Sheets of this shape form the 50 mm long iron core of a servo motor's stator; 71,500 are needed a year.

- Rotor: 55 across, twelve poles, magnets covering 27 of every 30°, about 0.97 T in the gap, up to 3,000 rpm.
- Frame: an aluminium seat of 90 JS6, shrunk on over a film of class H epoxy, that must hold the core against 21 N m without a key.
- Winding: eighteen coils, one to a tooth, 56 turns each of wire 0.62 over its enamel. A needle 1.3 wide lays the wire, moving in and out through the bore, and needs a 1.5 lane between neighbouring coils.
- Slots are lined with 0.25 paper and closed by a strip 3.2 wide.
- Low iron loss, as the motor has no fan.

At 3,000 rpm twelve poles take the field through 300 cycles a second, and eddy loss grows with the square of thickness. Hence 0.35 mm M270-35A. The quantity repays a progressive die, which pierces slots and bore and blanks the ring.

The 56 bore leaves 0.5 mm of air. Teeth are parallel and 6 wide on a 9.77 pitch, so they carry 0.97 x 9.77 / 6 = 1.58 T. The yoke is 3.74 deep at its thinnest, behind the corners of the slots, and takes half a pole's flux: 14.7 x 0.9 x 0.97 / 2 / 3.74 = 1.72 T. Both lie just under saturation, which leaves the most room for copper.

Slot mouths of 2.2 pass the needle and are narrow enough for the strip to cover. Slot corners are rounded, 0.75 at the floor. The outside is 90.15 ±0.05, which gives 0.09 to 0.21 of interference in the frame at 20 °C. At 100 °C the aluminium has outgrown the steel by 90 x 0.0000114 x 80 = 0.08, so the loosest fit is nearly gone and the epoxy must hold the core. Over 50 mm of length 21 N m puts only 0.03 MPa of shear on it.

CAD program (build123d, mm):

```python
"""Stator lamination."""

import math
from build123d import *

STATOR_SEAT_D = 90
SHEET_T = 0.35
SHRINK = 0.15  # between the middles of both tolerances
STATOR_D, STATOR_BORE = STATOR_SEAT_D + SHRINK, 56
SLOTS, TOOTH_W, SLOT_MOUTH = 18, 6, 2.2
SLOT_TOP, SLOT_FLOOR, SLOT_FLOOR_R, SLOT_TOP_R = 29.2, 41.2, 0.75, 0.25
SLOT_PITCH = 360 / SLOTS


def slot_half_width(r):
    """Half the width of a stator slot, r from the axis along its middle; the teeth are parallel."""
    half = math.radians(SLOT_PITCH / 2)
    return r * math.tan(half) - TOOTH_W / 2 / math.cos(half)


def slot_corners():
    """One slot along +x, from inside the bore: (x, y) or (x, y, radius)."""
    side = [
        (STATOR_BORE / 2 - 1, SLOT_MOUTH / 2),
        (SLOT_TOP, SLOT_MOUTH / 2, SLOT_TOP_R),
        (SLOT_TOP, slot_half_width(SLOT_TOP), SLOT_TOP_R),
        (SLOT_FLOOR, slot_half_width(SLOT_FLOOR), SLOT_FLOOR_R),
    ]
    return [(x, -y, *r) for x, y, *r in side] + side[::-1]


def slotted_ring(outer, bore):
    with BuildSketch() as slot:
        Polygon(*[corner[:2] for corner in slot_corners()], align=None)
        for x, y, *radius in slot_corners():
            if radius:
                fillet(slot.vertices().sort_by_distance((x, y, 0))[0], radius[0])
    with BuildSketch() as ring:
        Circle(outer / 2)
        Circle(bore / 2, mode=Mode.SUBTRACT)
        with PolarLocations(0, SLOTS):
            add(slot.sketch, mode=Mode.SUBTRACT)
    return ring.sketch


with BuildPart() as sheet:
    extrude(slotted_ring(STATOR_D, STATOR_BORE), SHEET_T)

result = sheet.part
```
